Two tubes rise on either side of an ATV's grille. This member ties them together at the top and passes their load to two brackets that bolt to the rack frame. Points are (out, back, up) in mm from a datum on the middle plane, alike on both sides. The datum is the middle corner of the centre line of the main tube, a 38 mm tube across the nose. The two brow tubes stand on it, 172 mm along that line to either side.

- Ends: on the 38 mm brow tubes at (262, 85, 165), where those are bent to an 80 mm centre-line radius.
- Bracket arms, 4 mm thick and 32 mm wide, are welded on from behind. They are centred 229 out, where this part's axis must pass (229, 91, 185).
- Bodywork begins 142 back; keep 20 mm clear of it.
- Worst load: 1,700 N fore and aft from one bracket.
- Yearly number: 1,500. Outdoor use, black finish applied after welding.

The brackets sit only 39 mm along the leg from the brow tubes, so the lever is short: 1,700 x 39 = 66 N·m. S235 tube of 32 x 2 sees about 50 MPa from that. Bending alone would allow 1.5 mm, but the edge of a 4 mm arm presses on the wall locally, so I use 2 mm.

The shape is a shallow arch with two bends of about 32° on an 80 mm radius. Its level middle runs 102 back, which puts the rear face at 118, 24 mm off the bodywork.

Each end lands on a bend, where one straight pass of the hole saw wouldn't follow the brow tube. The saddle is therefore cut in two passes with a 38 mm saw, one from each side. The blank ends 13 mm short of the brow tube's axis, so that the ears keep their full wall.

CAD program (CadQuery, mm):

```python
"""Upper hoop.

X points down, Y to the vehicle's left and Z forward. The finished part's origin is
the corner of its centre line at the left bend, (164, 102, 224) from the datum.
"""

import math
import cadquery as cq

MAIN_D = 38  # main tube and brow tubes
HOOP_D = 32  # this hoop
MOUNT_WALL = 2  # this hoop, to which the thicker brackets are welded
TUBE_BEND_R = 80  # on the centre line
SAW_RUN = 45  # of the hole saw, to either side of a saddle
SAW_LAP = 2  # of the two cuts that make a saddle on a bend
TIP_OVERHANG = 19  # brow tube's outer end, past the axis of the main tube that is welded to it there
NOSE = (0, 0, 0)  # main tube, from its middle outward
DIP = (256, 46, 18)
TIP = (547, 206, 220)
SHOULDER = (270, 90, 182)  # brow tube
CROWN = (164, 102, 224)  # upper hoop
BROW_AT = 172  # main tube, from its middle
UPPER_HOOP_AT = 188  # brow tube, from its foot


def spot(corner):
    out, back, up = corner
    return cq.Vector(-up, out, -back)


def way(start, end):
    return (end - start).normalized()


def both_sides(*half):
    return [cq.Vector(p.x, -p.y, p.z) for p in half[::-1] if p.y] + list(half)


def centre_line(corners):
    start = corners[0]
    edges = []
    for before, corner, after in zip(corners, corners[1:], corners[2:]):
        into, onward = way(before, corner), way(corner, after)
        setback = TUBE_BEND_R * math.tan(into.getAngle(onward) / 2)
        bend_start, bend_end = corner - into * setback, corner + onward * setback
        edges.append(cq.Edge.makeLine(start, bend_start))
        edges.append(cq.Edge.makeTangentArc(bend_start, into, bend_end))
        start = bend_end
    edges.append(cq.Edge.makeLine(start, corners[-1]))
    return cq.Wire.assembleEdges(edges)


def landing(line, distance, start=0.5):
    return line.positionAt(start + distance / line.Length())


# Left brow tube, which carries the hoop on its bend
main_line = centre_line(both_sides(spot(NOSE), spot(DIP)))
foot, shoulder, tip = landing(main_line, BROW_AT), spot(SHOULDER), spot(TIP)
into, onward = way(foot, shoulder), way(shoulder, tip)
brow_line = centre_line([foot, shoulder, tip + onward * TIP_OVERHANG])
brow = cq.Workplane(cq.Plane(origin=foot, normal=into)).circle(MAIN_D / 2).sweep(cq.Workplane(obj=brow_line))

# A coped end is cut square where its bore meets the other tube, so that its ears keep their wall.
crown = spot(CROWN)
end = landing(brow_line, UPPER_HOOP_AT, 0)
bore_r = HOOP_D / 2 - MOUNT_WALL
square_end = end + way(end, crown) * round(math.sqrt((MAIN_D / 2) ** 2 - bore_r ** 2))
corners = both_sides(crown, square_end)
start_way = way(corners[0], corners[1])
first_bend = start_way.cross(corners[2] - corners[1])
hoop = (
    cq.Workplane(cq.Plane(origin=corners[0], xDir=first_bend, normal=start_way))
    .circle(HOOP_D / 2)
    .circle(bore_r)
    .sweep(cq.Workplane(obj=centre_line(corners)))
)

# Where the hoop's axis meets the brow tube, seen from the centre of the brow tube's bend
point = cq.Edge.makeLine(crown, end).cut(brow.val()).Edges()[0].endPoint()
bend_centre = cq.Workplane(obj=brow_line).edges("%CIRCLE").val().arcCenter()
axis = into.cross(onward).normalized()
radial = point - bend_centre
radial = (radial - axis * radial.dot(axis)).normalized()
forward = axis.cross(radial)

# Saddles: one pass of the hole saw from each side of the bend
half = HOOP_D / 4
for side in (-1, 1):
    turn = side * half / TUBE_BEND_R
    centre = bend_centre + (radial * math.cos(turn) + forward * math.sin(turn)) * TUBE_BEND_R
    along = (forward * math.cos(turn) - radial * math.sin(turn)) * -side
    saw = (
        cq.Workplane(cq.Plane(origin=centre - along * SAW_RUN, normal=along))
        .circle(MAIN_D / 2)
        .extrude(SAW_RUN + half + SAW_LAP)
    )
    hoop = hoop.cut(saw).cut(saw.mirror("XZ"))

result = hoop.translate(crown * -1)
```
